One part must link the two stages of a planetary drive: the first stage's carrier plate turns it, and it drives the second stage's planets. Distances are from the outer face of a fixed plate, positive outward.

- In that plate, at −7 to 0 mm, sits a ball bearing of 25 × 37 × 7 mm, which steadies the part.
- Three planets, module 2 with 21 teeth and 16 mm wide, stand at 1 to 17 mm on a 42 mm radius. The stage's ratio calls for 21 teeth here too.
- A fixed ring with a 50 mm bore surrounds the part at 18.5 to 26.5 mm. The part goes in through it, already joined to the carrier plate.
- The carrier plate lies at 27.5 to 37.5 mm.
- The motor's 18 mm shaft runs through the middle at up to 1,500 rpm.

Peak torque is 160 N m at 300 rpm, in oil. 200 a year.

With 21 teeth of module 2 the tip diameter is 46 mm, which passes the 50 mm ring. Each of the three meshes carries 160 / 0.021 / 3 = 2.5 kN, so the teeth need a hard surface. The blank is turned from 16MnCr5, hobbed, milled to a hexagon at its end, case-hardened, and ground on the bearing's journal and on the hexagon's flats, since hardening can distort these by as much as their 0.04 mm press fit.

The neck beyond the teeth is 35 mm, below their 37 mm root, and the 28 mm collar on the other side is smaller still. The hob can run out freely at both ends.

The torque comes in through a hexagon, 28 mm across flats and 10 mm long, pressed into the carrier plate. It needs no key or screws, for which there is little room round the shaft. With the 19 mm bore through it, torsion there is about 47 MPa. The bore leaves 0.5 mm all round the motor's shaft. The journal is 25.01 mm, slightly tight in the bearing.

CAD program (CadQuery, mm):

```python
"""Sun gear. The second, slow stage's sun; its hexagon is pressed into the first stage's carrier plate.

z runs outward from the journal's inner end, which lies 7 mm inward of the fixed plate's outer face.
"""

from math import acos, cos, degrees, hypot, pi, radians, sin, tan
import cadquery as cq

EDGE = 0.5  # lead-in of turned edges
SEAT = 0.01  # the ball bearing is this much tight on the journal; its outer ring slides into the fixed plate
TRACK_Y = 335
BEAM_W = 130
BEAM_IN = TRACK_Y - BEAM_W / 2
B6805 = (25, 37, 7)
B32916 = (80, 110, 20)
MODULE = 2
GEAR_TEETH = 21
GEAR_W = 16
BACKLASH = 0.12
GEAR_D = MODULE * (GEAR_TEETH + 2)
SEAL_W = 14
SPINDLE_FLANGE = 12
SEAL_AT = BEAM_IN + SPINDLE_FLANGE
CONE_AT, CONE_GAP, SHIM_T = SEAL_AT + SEAL_W, 5, 1  # two taper roller bearings, with a gap and a shim, stand inward of the fixed plate
SPINDLE_END = CONE_AT + 2 * B32916[2] + CONE_GAP + SHIM_T
FIXED_T = 14
CARRIER_PLATE_T = 10
THRUST_T = 1
CHEEK_T = 8
CAGE_GAP = 2 * THRUST_T + GEAR_W + 0.5
SLOW_FACE = SPINDLE_END + FIXED_T
CHEEK_AT = SLOW_FACE + CAGE_GAP
CARRIER_AT = CHEEK_AT + CHEEK_T + 1
SUN_NECK, SUN_AF = CARRIER_AT - SLOW_FACE - THRUST_T - GEAR_W, 28
FAST_FACE = CARRIER_AT + CARRIER_PLATE_T
SUN_AT = SLOW_FACE - B6805[2]
SUN_GEAR = ([(B6805[0] + SEAT, B6805[2]), (28, THRUST_T), (GEAR_D, GEAR_W), (35, SUN_NECK), (32, CARRIER_PLATE_T)], [(19, FAST_FACE - SUN_AT)])


def polar(r, angle):
    return r * cos(radians(angle)), r * sin(radians(angle))


def length(rows):
    return sum(step for _, step in rows)


def contour(rows, way=1, start=0):
    """The corners (r, z) of a stepped outside (way 1) or bore (way -1), its edges chamfered."""
    points, z = [], start
    for k, (d, step) in enumerate(rows):
        steps = [way * (d - rows[j][0]) / 2 if 0 <= j < len(rows) else EDGE for j in (k - 1, k + 1)]
        near, far = [rise if rise < 2 * EDGE else EDGE for rise in steps]
        r = d / 2
        points += [(r - way * near, z), (r, z + near)] if near > 0 else [(r, z)]
        z += step
        points += [(r, z - far), (r - way * far, z)] if far > 0 else [(r, z)]
    return [p for p, q in zip(points, [None] + points) if q is None or hypot(p[0] - q[0], p[1] - q[1]) > 1e-6]


def half_section(outside, bore):
    """The half section of a turned piece along z from 0."""
    return cq.Workplane("XZ").polyline(contour(outside) + contour(bore, -1)[::-1]).close()


def flank_angle(teeth, r, thinning, module, pressure):
    """Half the angle that an involute tooth spans at radius r."""
    involute = lambda a: tan(a) - a
    base = module * teeth / 2 * cos(radians(pressure))
    return degrees((pi * module / 2 - thinning) / (module * teeth) + involute(radians(pressure)) - involute(acos(min(base / r, 1))))


def gear_section(z, teeth, root, tip, thinning, module=MODULE, pressure=20):
    """A toothed outline at height z, with a tooth toward +x."""
    foot = module * teeth / 2 * cos(radians(pressure))
    radii = (foot, (foot + tip) / 2, tip)
    low, mid, high = [flank_angle(teeth, r, thinning, module, pressure) for r in radii]
    pitch = 360 / teeth
    section = cq.Workplane("XY", origin=(0, 0, z)).moveTo(*polar(root, -low))
    for k in range(teeth):
        at = k * pitch
        if k > 0:
            section = section.lineTo(*polar(root, at - low))
        section = (
            section.lineTo(*polar(foot, at - low))
            .threePointArc(polar(radii[1], at - mid), polar(tip, at - high))
            .lineTo(*polar(tip, at + high))
            .threePointArc(polar(radii[1], at + mid), polar(foot, at + low))
            .lineTo(*polar(root, at + low))
        )
    return section.close()


def tooth_gaps(z):
    """What the hob takes from a blank of 21 teeth."""
    gear = gear_section(z, GEAR_TEETH, MODULE * (GEAR_TEETH / 2 - 1.25), GEAR_D / 2 + 0.05, BACKLASH).extrude(GEAR_W)
    return cq.Workplane("XY", origin=(0, 0, z)).circle(GEAR_D / 2 + 2).extrude(GEAR_W).cut(gear)


def flats(z, across):
    """What is milled away round a hexagon."""
    return (
        cq.Workplane("XY", origin=(0, 0, z))
        .circle(across)
        .polygon(6, across / cos(radians(30)))
        .extrude(CARRIER_PLATE_T)
    )


result = (
    half_section(*SUN_GEAR)
    .revolve(360, (0, 0, 0), (0, 1, 0))
    .cut(tooth_gaps(length(SUN_GEAR[0][:2])))
    .cut(flats(CARRIER_AT - SUN_AT, SUN_AF + 0.04))
)
```
